The pad is the foremost part of a 30 kg indoor robot, the part that touches a leg or a chair first, at up to 0.2 m/s.

Heights are from the floor, radii from the robot's upright centre line. The pad sits on a rigid ABS bumper, 320 mm wide and reaching from 32 to 86 mm high. Its face is round in plan: radius 229.4 at height 34, 228.5 at 55 and 227 at 76. The bumper slides straight back 5 mm on two pins, 130 mm to each side of the middle and 55 mm high, and trips switches. A push on the pad should not tip it on those pins.

Nothing may stand out past radius 245. Floors are mopped, so expect household cleaner. 300 a year.

At 0.2 m/s the robot brings ½ x 30 x 0.2² = 0.6 J, so a thin soft layer is enough to take the edge off a touch.

I compression mould it in EPDM, which stands up to cleaner. One simple tool suits 300 a year. The back follows the bumper's face, so it can be bonded all over.

The pad is 42 mm high and centred 55 mm above the floor, level with the pins, so a square push doesn't tip the bumper. Its front lies at radius 237, which gives 8.5 mm of rubber at mid height. It spans 34 degrees to each side and closes with round ends, about 294 mm wide in all, so it reaches past both pins. The outer edges have an 8 mm radius. At the bottom that curve runs out on the bumper's face; at the top it leaves a step of about 2 mm.

The part in FreeCAD (millimetres):

```python
"""Bumper pad."""

import math
import FreeCAD as App
import Part
from FreeCAD import Vector

BASE_SIDE = [(230, 6), (222, 125), (205, 220)]  # radius and height, on one arc
PAD_Z, PAD_H, PAD_OUT, PAD_EDGE, PAD_ANGLE = 55, 42, 237, 8, 34

ORIGIN, AXIS_Z = Vector(0, 0, 0), Vector(0, 0, 1)


def base_drum():
    arc = Part.Arc(*[Vector(r, 0, z) for r, z in BASE_SIDE]).toShape()
    points = arc.discretize(7)
    side = Part.BSplineCurve()
    side.interpolate(points)
    closing = Part.makePolygon([points[-1], Vector(0, 0, points[-1].z), Vector(0, 0, points[0].z), points[0]])
    return Part.Face(Part.Wire([side.toShape(), closing])).revolve(ORIGIN, AXIS_Z, 360)


def pad_section(inner):
    low, high = PAD_Z - PAD_H / 2, PAD_Z + PAD_H / 2
    k = PAD_EDGE * (1 - math.sqrt(0.5))  # from the corner's sides to the middle of its arc
    a = Vector(0, -PAD_OUT + PAD_EDGE, high)
    b = Vector(0, -PAD_OUT, high - PAD_EDGE)
    c = Vector(0, -PAD_OUT, low + PAD_EDGE)
    d = Vector(0, -PAD_OUT + PAD_EDGE, low)
    e = Vector(0, -inner, low)
    f = Vector(0, -inner, high)
    edges = [
        Part.Arc(a, Vector(0, -PAD_OUT + k, high - k), b).toShape(),
        Part.LineSegment(b, c).toShape(),
        Part.Arc(c, Vector(0, -PAD_OUT + k, low + k), d).toShape(),
        Part.LineSegment(d, e).toShape(),
        Part.LineSegment(e, f).toShape(),
        Part.LineSegment(f, a).toShape(),
    ]
    return Part.Face(Part.Wire(edges))


drum, inner = base_drum(), 218
section = pad_section(inner)
pad = section.rotated(ORIGIN, AXIS_Z, -PAD_ANGLE).revolve(ORIGIN, AXIS_Z, 2 * PAD_ANGLE)

upper = section.common(Part.makeBox(2, PAD_OUT, PAD_H, Vector(-1, -PAD_OUT - 1, PAD_Z))).Faces[0]
ends = []
for side in (1, -1):
    end = upper.revolve(Vector(0, 0, PAD_Z), Vector(0, side, 0), 180)  # the round end
    ends.append(end.rotated(ORIGIN, AXIS_Z, side * PAD_ANGLE))

pad = pad.fuse(ends).removeSplitter()
result = pad.cut(drum)
Part.show(result)
```
